- Two of these carry the floor that juts out at one end of a generator set's skid: 800 a year.
- Datum: the outer face of the floor's 8 mm end plate, and the skid's underside. The part joins plate and floor.
- The floor's underside is 366 up. It runs out 528 to the back of a folded lip.
- The skid's side rail behind the plate has its web's outer face 640 from the centre plane. Bolts M12 join plate and skid 662 from that plane, at heights of 60, 170 and 295.
- Site cables rise through the floor up to 591 from the centre plane.
- Load: about 150 kg of walls and roof at 2 g, or 1.5 kN a side, taken at the outer end.
- A hauling hook, 60 across, must pass through 407 out and 272 up. Dragging 4.7 t at a friction of 0.5 puts 12 kN on each side.
- Outdoors, close to wet ground.

This is a bracket under an overhang, so it is deep at the root and shallow at the tip: 360 mm against 96 mm. It is cut from 6 mm S235 plate and welded to floor and end plate.

Its outer face is 640 mm from the centre plane, in line with the rail's web, so the load passes straight through the end plates into the rail. The bolts' centres stay 22 mm clear outside it, and the cables 43 mm clear inside.

At the root 1.5 kN x 0.53 m makes 0.8 kN m. With 6 x 360² / 6 = 129,600 mm³ that is 6 MPa. The depth serves the joint more: even if the top bolt held the moment alone, at 295 mm it would pull with only 2.7 kN.

The hook's hole is 72 mm across. Above and below it 100 mm of plate remain in all, and 12,000 / (100 x 6) = 20 MPa. The lower edge ends 6 mm above the skid's underside, so the set doesn't stand on it.

The part in FreeCAD (millimetres):

```python
"""Intake gusset.

x = 0 is the floor's outer end, and x runs toward the skid: the end plate's outer face is at x = 532.
y = 0 is the middle of the gusset's thickness, z = 0 the skid's underside.
"""

import FreeCAD as App
import Part
from FreeCAD import Vector

DECK = 370  # top of the skid
SKID_X0 = 540
SKID_T, END_T, RIB_T = 4, 8, 6
TOW_X, TOW_Z, TOW_D = 125, 272, 72
INTAKE_GUSSET = (SKID_X0, 25, 6)


def make_gusset(length, heel, foot):
    root, top = length - END_T, DECK - SKID_T
    points = [(24, top), (24, 242), (length - heel, foot), (root, foot), (root, top)]
    profile = Part.makePolygon([Vector(x, -RIB_T / 2, z) for x, z in points + points[:1]])
    gusset = Part.Face(profile).extrude(Vector(0, RIB_T, 0))
    corner = [e for e in gusset.Edges if e.CenterOfMass.distanceToPoint(Vector(24, 0, 242)) < 0.01]
    gusset = gusset.makeFillet(45, corner)
    tow_hole = Part.makeCylinder(TOW_D / 2, 2 * RIB_T, Vector(TOW_X, -RIB_T, TOW_Z), Vector(0, 1, 0))
    return gusset.cut(tow_hole)


result = make_gusset(*INTAKE_GUSSET)
Part.show(result)
```
